- A thin roof panel on a cargo drone overhangs its front frame by 67 mm. This part ties the overhang down to the frame, once on each side.
- Datum: the frame's front face, which is upright. The frame is 2.5 mm sheet and can be reached from behind.
- The roof is 0.6 mm sheet. Its fixing point is 36 mm ahead of the frame and 244 mm from the aircraft's centre.
- At that point the roof's surface is about 15° away from square to the frame, rising toward it.
- The door's seal presses near the roof's edge, so the front 15 mm of the overhang must stay free.
- Light load: seal pressure and air suction. Vibration in flight.
- 80 a year, two per aircraft; one shape should serve both sides.

Both fixings need thread, and neither sheet is thick enough to hold one. A small solid block gives thread in two directions, where a bent bracket would need two nuts in a place that is closed once the roof is on.

It is sawn from 16 × 16 mm 6061 bar, 44 mm long measured square to its ends, which is 45.5 mm along the bar. That reaches past the roof screw, 36 mm ahead of the frame, and leaves the edge free for the seal. Both ends are sawn parallel at the roof's angle, so the block lies flat under the roof and flat on the frame together.

The roof screw's M4 thread goes right through the block. The frame screw enters a blind M4 hole, 9 mm deep, in the rear end. Tumbling takes off the sawn edges before anodising.

The part in build123d (millimetres):

```python
"""Roof cleat, drawn along its bar: Y forward, Z toward the roof, underside on Z = 0. The frame's upright face passes through the origin and leans about 15° here."""

import math
from bisect import bisect
from collections import namedtuple
from functools import cache
from build123d import *

Y = Vector(0, 1, 0)
Z = Vector(0, 0, 1)
LEFT = 1
UPPER = 1
STANDING = (Align.CENTER, Align.CENTER, Align.MIN)
BOND = 0.1
POD_ROWS = [  # y, half width, belly, crown
    (-1765, 32, 558, 622), (-1720, 108, 484, 692), (-1600, 207, 402, 798), (-1400, 309, 338, 938), (-1220, 377, 309, 1052), (-810, 477, 288, 1246),
    (-400, 505, 288, 1312), (180, 482, 314, 1292), (500, 428, 376, 1248), (800, 343, 478, 1164), (1050, 244, 594, 1058), (1215, 158, 688, 962)]
POD_FULLNESS = (0.055, 0.155)  # how far shoulders and bilges stand out from an ellipse
HUMP, HUMP_ANGLE, HUMP_SPREAD, HUMP_Y = 0.07, 61, 12, (-800, -380, 300, 720)  # raised back over the wing
POD_WALL = 0.6
NOSE_Y = POD_ROWS[0][0]
ROOF_SCREW = (244, -778)
ROOF_CLEAT = (16, 16, 44)
FRAME_T = 2.5
DOOR_FRAME_Y = -740
PITCH = {3: 0.5, 4: 0.7, 5: 0.8, 6: 1, 8: 1.25, 10: 1.5, 12: 1.75}
SINK_D = 17.9
Bore = namedtuple("Bore", "at along d depth kind", defaults=["plain"])  # kind: plain, socket (reamed, ending in the drill's point), reamed, sunk, tapped (through) or blind (tapped)


def handed(part, side):
    return part if side == LEFT else part.mirror(Plane.YZ)


def point(place, x=0, y=0, z=0):
    return (place * Pos(x, y, z)).position


def way(place, direction=Z):
    return point(place, *direction) - place.position


def facing(at, direction):
    return Plane(at, z_dir=direction).location


def grid(x, y):
    return [(a * x / 2, b * y / 2) for a in (-1, 1) for b in (-1, 1)]


def under(seats, d, depth, kind="plain", start=0, within=Location()):
    """The holes along the shanks of screws whose heads lie at seats, in the coordinates of the piece placed at within."""
    local = [within.inverse() * seat for seat in seats]
    return [Bore(point(seat, z=-start), -way(seat), d, depth, kind) for seat in local]


def drill(bores):
    """Cuts holes into the part being built."""
    cutters = []
    for bore in bores:
        plane = Plane(bore.at, z_dir=bore.along)
        cutter = Solid.make_cylinder(bore.d / 2, bore.depth, plane)
        if bore.kind == "blind":
            cutter += Solid.make_cylinder(round(bore.d - PITCH[bore.d] + 0.01, 1) / 2, bore.depth + 3 * PITCH[bore.d], plane)
        if bore.kind == "socket":
            cutter += Solid.make_cone(bore.d / 2, 0.05, 0.3 * bore.d, plane.offset(bore.depth))
        if bore.kind == "sunk":
            cutter += Solid.make_cone(SINK_D / 2, bore.d / 2, (SINK_D - bore.d) / 2, plane)
        cutters.append(cutter)
    if cutters:
        add(cutters, mode=Mode.SUBTRACT)


def solve(function, low, high):
    """Where function changes sign between low and high."""
    below = function(low) < 0
    for _ in range(24):
        middle = (low + high) / 2
        low, high = (middle, high) if (function(middle) < 0) == below else (low, middle)
    return low


def from_nose(y):
    """A measure along the pod that grows evenly round its blunt tip."""
    return math.sqrt(y - NOSE_Y + 4)


@cache
def pod_row(y):
    """Half width, belly and crown at y, on blended parabolas through the rows."""
    runs, run = [from_nose(row[0]) for row in POD_ROWS], from_nose(y)
    k = min(max(bisect(runs, run) - 1, 0), len(runs) - 2)
    share = min(max((run - runs[k]) / (runs[k + 1] - runs[k]), 0), 1)

    def parabola(middle, column):
        middle = min(max(middle, 1), len(runs) - 2)
        three = range(middle - 1, middle + 2)
        return sum(POD_ROWS[a][column] * math.prod((run - runs[b]) / (runs[a] - runs[b]) for b in three if b != a) for a in three)

    return [parabola(k, column) * (1 - share) + parabola(k + 1, column) * share for column in (1, 2, 3)]


def ease(value, start, stop):
    share = min(max((value - start) / (stop - start), 0), 1)
    return share - math.sin(2 * math.pi * share) / (2 * math.pi)


def pod_point(y, angle, wall=0):
    """A point of the section at y, wall under the surface. The angle runs from the left flank over the crown."""
    half, belly, crown = pod_row(y)
    c, s = math.cos(math.radians(angle)), math.sin(math.radians(angle))
    full = (POD_FULLNESS[0] * (1 + s) + POD_FULLNESS[1] * (1 - s)) / 2 * (half / max(row[1] for row in POD_ROWS)) ** 1.5
    hump = HUMP * (ease(y, *HUMP_Y[:2]) - ease(y, *HUMP_Y[2:]))
    swell = 1 + full * abs(2 * s * c) ** 2.7 + hump * sum(math.exp(-((angle - a) / HUMP_SPREAD) ** 2) for a in (HUMP_ANGLE, 180 - HUMP_ANGLE))
    outside = Vector(half * swell * c, y, (belly + crown) / 2 + (crown - belly) / 2 * swell * s)
    if not wall:
        return outside
    normal = pod_plane(y - wall / 2, angle).z_dir
    return outside - Vector(normal.X, 0, normal.Z) * (wall / (1 - normal.Y ** 2))


def pod_plane(y, angle):
    """The tangent plane of the pod: X aft, Z outward."""
    aft, across = pod_point(y + 0.1, angle) - pod_point(y - 0.1, angle), pod_point(y, angle + 0.05) - pod_point(y, angle - 0.05)
    return Plane(pod_point(y, angle), aft, aft.cross(across))


def crown_place(x, y, face=UPPER):
    return pod_plane(y, solve(lambda a: pod_point(y, a).X - x, 0, 180 * face)).location


def on_pod(at, direction=Y):
    """The place on the pod's surface under a point near it: X toward direction, Z outward."""
    for _ in range(2):
        half, belly, crown = pod_row(at.Y)
        plane = pod_plane(at.Y, math.degrees(math.atan2((2 * at.Z - belly - crown) / (crown - belly), at.X / half)))
        at -= plane.z_dir * (at - plane.origin).dot(plane.z_dir)
    return Plane(at, direction - plane.z_dir * direction.dot(plane.z_dir), plane.z_dir).location


def above_pod(place, x, y):
    """How far a point of a tangent plane lies outside the pod."""
    at = point(place, x, y)
    return (at - on_pod(at).position).dot(way(place))


def shell_seat(place, x):
    """The seat on the pod of a screw that stands square to a tangent plane."""
    return place * Pos(x, 0, 1.5 * BOND - above_pod(place, x, 0))


ROOF_CLEAT_TOP = on_pod(crown_place(*ROOF_SCREW).position + Y * 10)
ROOF_SCREW_SEAT = shell_seat(ROOF_CLEAT_TOP, -10)
Block = namedtuple("Block", "place width height thick normal")  # a length of bar with parallel ends, thick apart; its origin is on the lower edge of the end that lies on the frame


def roof_cleat():
    """Lies under the roof and against the door frame."""
    width, height, length = ROOF_CLEAT
    depth = POD_WALL + BOND + height + max(above_pod(ROOF_CLEAT_TOP, x, y) for x, y in grid(length + 10, width))
    floor = ROOF_CLEAT_TOP * Pos(0, 0, -depth) * Rot(0, 0, 90)
    return Block(floor * Pos(0, (DOOR_FRAME_Y - FRAME_T - floor.position.Y) / way(floor, Y).Y, 0), *ROOF_CLEAT, way(floor.inverse(), -Y))


def roof_cleat_seat():
    at = point(roof_cleat().place, z=ROOF_CLEAT[1] / 2 - 1)
    return facing((at.X, DOOR_FRAME_Y, at.Z), Y)


def roof_cleat_holes():
    place = roof_cleat().place
    return under([ROOF_SCREW_SEAT], 4, ROOF_CLEAT[1] + 1, "tapped", POD_WALL, place) + under([roof_cleat_seat()], 4, 9, "blind", FRAME_T, place)


block = roof_cleat()
bores = roof_cleat_holes()
side = LEFT

with BuildPart() as part:
    Box(block.width, 6 * block.thick, block.height, align=STANDING)
    split(bisect_by=Plane((0, 0, 0), z_dir=block.normal), keep=Keep.TOP)
    split(bisect_by=Plane(block.normal * block.thick, z_dir=block.normal), keep=Keep.BOTTOM)
    drill(bores)

result = handed(part.part, side)
```
